- Protects and holds the lead where it leaves the case of a model servo.
- The lead is flat: three wires side by side, each 1.2 mm across. It can be threaded through before its plug is fitted.
- It passes a 1 mm plastic wall through a notch, 5.4 mm wide at half height and 3.4 mm high, open at the bottom. The cover is a tray whose 1 mm walls carry on those of the case; its flat rim closes the notch last. The lead's centre is 1.7 mm above the rim.
- Users tug the lead and bend it sharply at the wall; the soldered ends inside must not feel it.
- Oil, grease, -10 to 50 °C, vibration.
- 30,000 servos a year, one each.

Rubber lets one piece seal the notch, grip the wires and bend with them. NBR stands the grease.

A neck 1.05 mm long sits in the wall between two shoulders of 7.0 x 5.2 mm, so it can be pulled neither out nor in. The neck is 3.8 mm high in a notch of 3.4. Closing the cover squeezes it by 0.4 mm onto the lead, but that does not take the tug. With the slot's 0.1 mm, the 2.7 mm of rubber above and below the wires gives way by 0.5 mm, or 19%, and presses with about 1 MPa. On 2 x 3.6 x 1.05 = 7.6 mm² of lead, at a friction of 0.5, that holds some 4 N, and less with grease; the rest of the slot adds only a few newtons. A tug easily reaches 20 N. So a nylon cable tie, 2.5 mm wide and 1.1 mm thick, is drawn tight round the lead against the inner shoulder, with its head up, before lead and grommet go into the case. Drawn to 40 N, half its strength, it presses on each face of the lead with 80 N. At a friction of 0.3 that holds 2 x 80 x 0.3 = 48 N, and still 24 N when creep has taken half the pull. With the strap the lead is 3.6 + 2 x 1.1 = 5.8 mm wide, too wide for the notch, and the tie's head stands above the notch's edge. The wires are soldered with 2 mm of slack behind the tie, twice the thickness of the shoulder that gives under it, so the tug doesn't reach their ends.

The slot for the wires is 3.6 x 1.1 mm, 0.1 less than the wires' thickness, so it already holds them before the cover goes on. Outside the wall the body runs on for 6 mm and tapers to 5.6 x 3.2 mm. It gets softer toward the tip, which spreads the bend instead of letting the wires fold at the edge of the case.

The model, in build123d:

```python
"""Grommet. The lead runs along x, outward; the origin lies in the case's outer face, on the lead's centre, 1.7 mm above the cover's rim."""

from build123d import *

EDGE_R = 0.3
Z_LOW_SEAM = 5.0
WALL = 1.0
FIT = 0.05  # the neck is longer than the wall is thick by so much
WIRE_D = 1.2
Z_LEAD = 6.7
GROMMET_NECK = (5.4, 2 * (Z_LEAD - Z_LOW_SEAM))
GROMMET_FLANGE = (7.0, 5.2, 1.0)  # a cable tie round the lead bears on the inner one and takes the tug
GROMMET_TIP = (5.6, 3.2, 6.0)
GROMMET_R = 0.8
GROMMET_SLOT = (3 * WIRE_D, WIRE_D - 0.1)  # grips the lead
GROMMET_SQUEEZE = 0.4  # the cover presses the neck onto the lead

wide, high, thick = GROMMET_FLANGE
with BuildPart() as grommet:
    with BuildSketch(Plane.YZ):
        RectangleRounded(wide, high, GROMMET_R)
    with BuildSketch(Plane.YZ.offset(GROMMET_TIP[2])):
        RectangleRounded(GROMMET_TIP[0], GROMMET_TIP[1], GROMMET_R)
    loft()
    with BuildSketch(Plane.YZ):
        RectangleRounded(GROMMET_NECK[0], GROMMET_NECK[1] + GROMMET_SQUEEZE, EDGE_R)
    extrude(amount=-WALL - FIT)
    with BuildSketch(Plane.YZ.offset(-WALL - FIT)):
        RectangleRounded(wide, high, GROMMET_R)
    extrude(amount=-thick)
    with BuildSketch(Plane.YZ):
        SlotOverall(*GROMMET_SLOT)
    extrude(amount=GROMMET_TIP[2], both=True, mode=Mode.SUBTRACT)

result = grommet.part
```
